We need a part that keeps the front ball bearing of a servo motor in its shield.

Measure from the shaft axis and the bearing's rear face.
- The bearing's outer ring is 62 mm across. Its flat face begins at 54 mm diameter; inside that is a rubber seal that must not be touched.
- The ring stands 0.2 mm proud of the shield, so that it gets clamped.
- The shield has three M4 threads on a 40 mm radius, at 90, 210 and 330 degrees. The screws have button heads 2.2 mm high.
- A 36 mm shaft shoulder turns in the middle.
- Potted coil ends lie 5 mm behind the bearing face up to 42 mm radius. Further out they rise, to 2.8 mm behind it at 53 mm radius.

Thrust on the shaft is 98 N toward the part. It is dry in there, up to 95 °C. Yearly need: 10,000.

The part has to press on the outer ring only and stay thin. A flat plate does both, so I stamp it from 2 mm DC01, blanked and pierced in one stroke, then tumble and zinc plate it.

With 2.2 mm screw heads the stack is 4.2 mm, which leaves about 0.8 mm to the coil ends. The 54 mm bore stops where the bearing's seal begins and covers the whole flat of the ring's face, 3.7 mm wide. It also clears the shaft shoulder by 9 mm.

The thrust is only 33 N a screw. The plate's real work is to bridge the 0.2 mm step, so that tightening the screws clamps the ring.

The ring is 72 mm outside. Three ears of 6 mm radius reach out to the screws and leave 3.75 mm of steel round each 4.5 mm hole. Fillets of 3 mm blend the ears into the ring, where the plate bends.

The model, in FreeCAD:

```python
"""Bearing retainer."""

from math import acos, cos, degrees, radians, sin

import FreeCAD as App
import Part
from FreeCAD import Vector

M4_HOLE = 4.5
RETAINER_R = 40
RETAINER_ANGLES = (90, 210, 330)
RETAINER_T, RETAINER_RING, RETAINER_EAR = 2, (54, 72), 6
EAR_FILLET = 3


def polar(r, angle):
    return Vector(r * cos(radians(angle)), r * sin(radians(angle)), 0)


RETAINER_SCREWS = [polar(RETAINER_R, a) for a in RETAINER_ANGLES]

# Fillet centres sit at radius fillet_r, swung fillet_a degrees either side of each ear
ring_r = RETAINER_RING[1] / 2
fillet_r = ring_r + EAR_FILLET
ear_r = RETAINER_EAR + EAR_FILLET
fillet_a = degrees(acos((fillet_r**2 + RETAINER_R**2 - ear_r**2) / (2 * fillet_r * RETAINER_R)))


def fillet_arc(centre, start, end):
    middle = (start - centre) + (end - centre)
    middle.normalize()
    return Part.Arc(start, centre + middle * EAR_FILLET, end).toShape()


edges = []
for a, screw in zip(RETAINER_ANGLES, RETAINER_SCREWS):
    c1 = polar(fillet_r, a - fillet_a)
    c2 = polar(fillet_r, a + fillet_a)
    ring1 = polar(ring_r, a - fillet_a)
    ring2 = polar(ring_r, a + fillet_a)
    ear1 = screw + (c1 - screw) * (RETAINER_EAR / ear_r)
    ear2 = screw + (c2 - screw) * (RETAINER_EAR / ear_r)
    edges += [
        fillet_arc(c1, ring1, ear1),
        Part.Arc(ear1, polar(RETAINER_R + RETAINER_EAR, a), ear2).toShape(),
        fillet_arc(c2, ear2, ring2),
        Part.Arc(ring2, polar(ring_r, a + 60), polar(ring_r, a + 120 - fillet_a)).toShape(),
    ]

plate = Part.Face(Part.Wire(edges))
retainer = plate.extrude(Vector(0, 0, RETAINER_T))

holes = [Part.makeCylinder(RETAINER_RING[0] / 2, RETAINER_T + 2, Vector(0, 0, -1))]
for screw in RETAINER_SCREWS:
    holes.append(Part.makeCylinder(M4_HOLE / 2, RETAINER_T + 2, screw - Vector(0, 0, 1)))
retainer = retainer.cut(holes)

result = retainer
Part.show(result)
```
